Between two fixed side covers, a removable panel closes the engine bay of a slope mower and lets the engine's hot air out toward the rear. Measured with x forward from the machine's origin and z up from the ground, the covers' edges stand 201.5 mm each side of centre and follow a line at z 630 from x -615 to -335, up to z 682 at x -255, then down at 7.7° to about x 275; the panel should lie flush with them and press on bulb seals, 7 mm wide, that run 201 mm each side of centre. It rests on a flange at z 628 with two M6 nuts at x -580, 135 mm each side, and on a plate falling at 7.7° with two at x 256, 110 mm each side. The air cleaner below reaches z 603 between x -121 and 89. Yearly need: 300.

Following the covers' line gives a panel with bends across its width only, so it can be a single strip: 1.9 mm DC01, laser cut, folded on a brake and powder coated. At 397 mm wide it leaves 3 mm to each cover. Its edges reach only 1 mm onto the seals, so it must be centred as it is screwed down.

The rise between x -335 and -255 faces backward, so the hot air leaves there. It holds 28 slots of 66 × 8 mm at 13 mm pitch, about 144 cm² in all, and they run up the slope so that the strips between them keep the panel stiff along its length.

At the rear I turn the sheet down 33 mm. This flange stiffens the free edge and hangs outside the rear wall. The four holes are 7.5 mm for M6. Over the air cleaner, the lowest point of the panel is still about 30 mm clear.

CAD program (build123d, mm):

```python
"""Lid."""

import math
from build123d import *

THIN = 1.21
SKIN = 1.9
SHEET = 3.04
WALL = 4.76
PLATE = 6.35
BEND_R = {THIN: 2, SKIN: 3, SHEET: 4, WALL: 6, PLATE: 8}
SIDES = (-1, 1)  # right, left
HOOD_TOP = 597
LID_REAR, LID_Z, LID_STEP, RIDGE_X, RIDGE_Z, LID_FALL, LID_FRONT, SEAM_OUT = -615, 630, -335, -255, 682, 7.7, 275, 200
LID_KNOBS, LID_SCREWS = (-580, 135), (256, 110)  # x, out
X, Y, Z = Vector(1, 0, 0), Vector(0, 1, 0), Vector(0, 0, 1)
CUT = Mode.SUBTRACT


def sin(angle):
    return math.sin(math.radians(angle))


def cos(angle):
    return math.cos(math.radians(angle))


def tan(angle):
    return math.tan(math.radians(angle))


def spot(xz, y=0):
    return Vector(xz[0], y, xz[1])


def pierce(points, normal, diameter, depth=7):
    """Holes through a wall, square to it."""
    add([Solid.make_cylinder(diameter / 2, 2 * depth, Plane(Vector(p) - normal * depth, z_dir=normal)) for p in points], mode=CUT)


def fold(thickness, outward, *facets, radius=None, wide=()):
    """Sheet metal behind flat facets, the first of which faces outward. Each facet bends off the first one that shares an edge with it; other shared edges are seams.
    wide: facets that bend on a radius of their own, whose bend ends on the slant."""
    radii = [dict(wide).get(k, radius or BEND_R[thickness]) for k in range(len(facets))]
    facets = [[Vector(p) for p in facet] for facet in facets]
    edges = lambda f: list(zip(f, f[1:] + f[:1]))
    normal = lambda f: sum((a.cross(b) for a, b in edges(f)), Vector()).normalized()
    if normal(facets[0]).dot(outward) < 0:
        facets[0].reverse()
    meetings = []
    for k, facet in enumerate(facets):
        if any(edge in edges(other) for other in facets[:k] for edge in edges(facet)):
            facet.reverse()
        shared = [(j, k, a, b) for j in range(k) for a, b in edges(facets[j]) if (b, a) in edges(facet)]
        meetings += [(*meeting, i == 0) for i, meeting in enumerate(shared)]
    normals, faces, bends = [normal(f) for f in facets], [Face(Wire.make_polygon(f)) for f in facets], []
    for j, k, a, b, bent in meetings:
        along, angle = (b - a).normalized(), normals[j].get_angle(normals[k])
        convex = normals[j].cross(normals[k]).dot(along) > 0
        setback = (radii[k] + thickness * convex) * tan(angle / 2) if bent else thickness * tan(angle / 2) + 0.3
        for i, way in ((j, along), (k, -along)):
            inward = normals[i].cross(way)
            faces[i] = faces[i].split(Plane(a + inward * setback, z_dir=inward)).face()
        if bent:
            bends.append((j, k, a, along, angle, convex, setback))
    solids = [Solid.extrude(face, n * -thickness) for face, n in zip(faces, normals)]
    for j, k, a, along, angle, convex, setback in bends:
        spans = [[(Vector(v) - a).dot(along) for v in faces[i].vertices() if abs((Vector(v) - a).cross(along).length - setback) < 1e-4] for i in (j, k)]
        reach = (min(map(min, spans)), max(map(max, spans))) if k in wide else (max(map(min, spans)), min(map(max, spans)))
        near, far = a + normals[j].cross(along) * setback, a - normals[k].cross(along) * setback
        p, q = (near + along * s for s in reach)
        section = Face(Wire.make_polygon([p, q, q - normals[j] * thickness, p - normals[j] * thickness]))
        bend = Solid.revolve(section, angle, Axis(p - normals[j] * (radii[k] + thickness), along) if convex else Axis(p + normals[j] * radii[k], -along))
        for end, s in ((min, 1), (max, -1)) * (k in wide):
            p, q = (edge + along * (end(span) + s * relief * thickness) for edge, span, relief in zip((near, far), spans, (0.5, 4.5)))
            square = (q - p).cross(normals[j] + normals[k])
            bend = bend.split(Plane(p, z_dir=square * math.copysign(1, s * square.dot(along))))
        solids.append(bend)
    add(solids)


def strip(line, y0, y1):
    """Facets of one width along a line of (x, z)."""
    return [[spot(a, y0), spot(b, y0), spot(b, y1), spot(a, y1)] for a, b in zip(line, line[1:])]


def on_lid(x, y, under=0):
    return Vector(x, y, LID_Z - under if x <= LID_STEP else RIDGE_Z - (x - RIDGE_X) * tan(LID_FALL) - under / cos(LID_FALL))


def lid_normal(x):
    return Z if x <= LID_STEP else Vector(sin(LID_FALL), 0, cos(LID_FALL))


def under_lid(rear, front, under):
    return [(x, on_lid(x, 0, under).Z) for x in (rear, LID_STEP, RIDGE_X, front)]


line = under_lid(LID_REAR, LID_FRONT, 0)
step, ridge = (spot(p) for p in line[1:3])
with BuildPart() as lid:
    fold(SKIN, -X, *strip([(LID_REAR, HOOD_TOP), *line], 1.5 - SEAM_OUT, SEAM_OUT - 1.5))
    for x, out in (LID_KNOBS, LID_SCREWS):
        pierce([on_lid(x, s * out) for s in SIDES], lid_normal(x), 7.5)
    with BuildSketch(Plane((step + ridge) / 2, x_dir=ridge - step, z_dir=(ridge - step).cross(Y))):  # hot air outlet behind the ridge
        with GridLocations(0, 13, 1, 28):
            SlotOverall(66, 8)
    extrude(amount=-SKIN, mode=CUT)

result = lid.part
```
